We need the bottom plate of a 7-inch quadcopter, 3,000 a year. Origin at the aircraft's centre, x forward, y left, in mm. M3 screws pass up through it at:
- flight boards: (±15.25, ±15.25)
- arms: (±23.5, ±24)
- posts: (±47.5, ±12.7) and (-105, ±13)
- transmitter: (-93.25, ±15.25) and (-62.75, ±15.25)
- camera cheeks: (88, ±14.7) and (94, ±14.7)

Four arms lie on it, under a 2.5 thick clamp plate that is 49 wide at x = 0 and made of the same stuff. Rotors at (±108.5, ±112) each lift up to 25.5 N, and any one may take a 200 N knock, up or down. Pilots strap 1.5 kg underneath. It scrapes on dusty ground, and torn power leads may touch it. Keep it light.

It is a flat plate with many holes that must be light, tough and non-conducting, so I rout it from 2.5 mm FR4 with the warp running fore and aft.

The waist decides the strength. At x = 0 the deck is 49 wide less a 12 wide opening, so its section modulus is 37 x 2.5² / 6 = 38.5 mm³, and the clamp plate adds 51. A 200 N knock at one rotor gives 200 x 108.5 / 89.5 = 242 MPa, against about 415 along the warp. That leaves out twist, so it needs a test.

From the waist the outline swells into lobes round the arm screws, then narrows to a nose and a tail that follow the outer holes. Triangular windows lighten the nose, and an opening under the transmitter lets air reach its underside. All screw holes are 3.2. Outside corners have a radius of 1.7 and the triangles 1.1, which a small router bit can cut.

CAD program (CadQuery, mm):

```python
"""Deck."""

import cadquery as cq

M3_CLEAR = 3.2
PLATE_T = 2.5
CORNER_R, SLOT_R = 1.7, 1.1
STACK_PITCH = 30.5  # the 30.5 x 30.5 M3 pattern of flight stacks and transmitters
ARM_SCREW, MID_POST, TAIL_POST = (23.5, 24), (47.5, 12.7), (-105, 13)
VTX_X = -78
WAIST_Y = 24.5
DECK_LOBE = [(10, WAIST_Y), (17.5, 32.5), (27, 32.5), (40, 22.5), (52, 19.5)]
DECK_NOSE = [(58, 16.5), (78, 16.5), (81, 18), (98, 18), (100.5, 15.5), (100.5, 11.5), (98, 9)]
DECK_TAIL = [(-110, 14), (-107, 17.5), (-98.5, 17.5), (-96.5, 19.2), (-90, 19.2), (-87.5, 17), (-68.5, 17), (-66, 19.2)]
DECK_WINDOWS = [[(62, 9.5), (78, 9.5), (70, 2.5)], [(57, 7), (65.5, 0), (57, -7)], [(83, 7), (74.5, 0), (83, -7)]]
DECK_VENTS = [(VTX_X, 22, 14), (0, 16, 12)]  # x, length, width
CHEEK_X = 82
CHEEK_Y = 14.7
CHEEK_FOOT_SCREWS = (6, 12)


def rounded(points, radius):
    """A polygon with filleted corners, as thick as the plate."""
    return cq.Workplane("XY").polyline(points).close().extrude(PLATE_T).edges("|Z").fillet(radius)


def aft(points):
    return [(-x, y) for x, y in reversed(points)]


def both_sides(points):
    return [*points, *[(x, -y) for x, y in reversed(points)]]


def pair(x, y):
    return [(x, y), (x, -y)]


def four(x, y):
    return [*pair(x, y), *pair(-x, y)]


STACK_HOLES = four(STACK_PITCH / 2, STACK_PITCH / 2)
VTX_HOLES = [(VTX_X + x, y) for x, y in STACK_HOLES]
CHEEK_FEET = [p for x in CHEEK_FOOT_SCREWS for p in pair(CHEEK_X + x, CHEEK_Y)]

deck = rounded(both_sides([*DECK_TAIL, *aft(DECK_LOBE), *DECK_LOBE, *DECK_NOSE]), CORNER_R)
for window in (*DECK_WINDOWS, [(x, -y) for x, y in DECK_WINDOWS[0]]):
    deck = deck.cut(rounded(window, SLOT_R))
for x, length, width in DECK_VENTS:
    deck = deck.cut(cq.Workplane("XY").center(x, 0).rect(length, width).extrude(PLATE_T).edges("|Z").fillet(4))
deck = (
    deck.faces(">Z")
    .workplane(origin=(0, 0, 0))
    .pushPoints([*STACK_HOLES, *four(*ARM_SCREW), *four(*MID_POST), *VTX_HOLES, *pair(*TAIL_POST), *CHEEK_FEET])
    .hole(M3_CLEAR)
)

result = deck
```
